A light link is wanted for a hopping toy: it joins the top of each hind leg to a fixed shaft at the front. The two axes are parallel and 61 mm apart.

At both ends the link turns on a plastic journal, 4.6 mm in diameter and 1.6 mm long between its shoulders, and both journals lie in the same plane. The link is slipped over each journal from the end, before the second shoulder goes on. In use it must not come off sideways.

It rocks through about 10 degrees, 525 times a minute, dry and indoors. When the toy lands, the link is pulled with 14 N. Pupils handle it, so it should not bend out of shape in their fingers. Two go into each toy, 60,000 a year.

A pull of 14 N between two journals needs no more than a wire with an eye at each end. A wire bender makes it in one pass, with both eyes in one plane.

The wire is 1.2 mm, which leaves 0.4 mm of end float on the 1.6 mm journals. The eyes are bent to 3 mm radius at the wire's centre, so they are 4.8 mm inside and run with 0.2 mm of play. Each wraps 275 degrees, and the mouth that remains is narrower than the journal, so the link cannot slip off sideways.

A short bend of 2 mm radius centres the front eye on the shank. The shank runs straight into the other eye, which saves a bend and puts the pull 3 mm off the wire there: 14 x 3 / 0.17 = 250 MPa. Soft steel wire would be near its limit and would bend in the hand; spring steel has ample reserve.

The part in CadQuery (millimetres):

```python
"""Link rod."""

from math import acos, asin, cos, degrees, radians, sin, sqrt
import cadquery as cq

ROD_D = 1.2
ROD_CENTRES = 61
EYE_R = 3
ROD_NECK_R = 2
EYE_WRAP = 275


def polar(r, angle):
    return cq.Vector(r * cos(radians(angle)), r * sin(radians(angle)), 0)


def bent_line(start, heading, moves):
    """The centre line of a wire or strip: a number is a straight, (angle, radius) a bend to the left."""
    here = start
    path = cq.Workplane("XY").moveTo(here.x, here.y)
    for move in moves:
        if isinstance(move, tuple):
            angle, radius = move
            side = 90 if angle > 0 else -90
            centre = here + polar(radius, heading + side)
            middle = centre + polar(radius, heading - side + angle / 2)
            here = centre + polar(radius, heading - side + angle)
            path = path.threePointArc((middle.x, middle.y), (here.x, here.y))
            heading += angle
        else:
            here = here + polar(move, heading)
            path = path.lineTo(here.x, here.y)
    return path.wire()


def rod_moves():
    """The rod from the free end of its front eye, which is centred on the shank; the shank runs under the top eye."""
    neck = degrees(acos(ROD_NECK_R / (ROD_NECK_R + EYE_R)))
    shank = sqrt(ROD_CENTRES**2 - EYE_R**2) - (ROD_NECK_R + EYE_R) * sin(radians(neck))
    return [ROD_D / 2, (-EYE_WRAP, EYE_R), (neck, ROD_NECK_R), shank, (EYE_WRAP, EYE_R), ROD_D / 2]


def rod_start():
    """Where the wire starts and which way it heads, with the eyes at the origin and on +x."""
    lip, (wrap, _), (neck, _), *_ = rod_moves()
    heading = -degrees(asin(EYE_R / ROD_CENTRES)) - neck - wrap
    return polar(EYE_R, heading + 90) - polar(lip, heading), heading


def make_link_rod():
    start, heading = rod_start()
    path = bent_line(start, heading, rod_moves())
    end_plane = cq.Plane(origin=start, xDir=(0, 0, 1), normal=polar(1, heading))
    return cq.Workplane(end_plane).circle(ROD_D / 2).sweep(path)


result = make_link_rod()
```
